Needed: the straight strut of a quadcopter's landing leg, 4,000 a year. Datum is its upper end, on its axis.

The strut sits in a moulded seat at each end, 16.1 mm in diameter at the shoulder. The shoulders are 145 mm apart. The upper seat holds the first 22 mm, the lower one the last 16 mm. Both clamp round the outside. Each has a pair of opposite keys on its shoulder, 4.5 mm wide and 7 mm long, with the corners of their tips rounded at 2 mm, which reach in to 7 mm from the axis; the two pairs lie in one plane.

The skid's axis crosses the strut's line at 158 mm. A hard landing pushes there with 48 N, at 25° to the strut. If it falls on the skid's end, it adds 6.3 N m of bending in the plane of strut and skid, and 2.9 N m of twist. Keep it light. It is used outdoors on grass.

The worst bending is at the upper seat's mouth: 48 N x sin 25° x 136 mm = 2.8 N m, with 6.3 N m at right angles to it, so 6.9 N m in all. A 16 mm tube with a 1 mm wall has a section modulus of 166 mm³ and sees 41 MPa, so rolled phenolic laminate tube is strong enough and light.

The tube is sawn to 145 mm. A slot 4.8 mm wide and 7.5 mm deep is then milled across each end, 0.3 mm wider and 0.5 mm deeper than the keys, so that the end rests on the shoulder and not on the keys. Both slots are cut in one set-up, because any angle between them would turn the skid. Their inner ends are round, as the cutter leaves them, which also spares the thin wall a sharp corner.

CAD program (CadQuery, mm):

```python
"""Leg tube. Slotted across both ends for the keys of its seats. Z runs down the strut from its upper end."""

import cadquery as cq

LEG_D = 16
LEG_L = 145
TUBE_WALL = 1
KEYWAY = (4.8, 7.5)


def tube(diameter, length):
    return (
        cq.Workplane("XY")
        .circle(diameter / 2)
        .circle(diameter / 2 - TUBE_WALL)
        .extrude(length)
    )


blank, (width, length) = tube(LEG_D, LEG_L), KEYWAY
keyways = (
    cq.Workplane("XZ")
    .pushPoints([(0, 0), (0, LEG_L)])
    .slot2D(2 * length, width, 90)
    .extrude(LEG_D, both=True)
)
leg = blank.cut(keyways)

result = leg
```
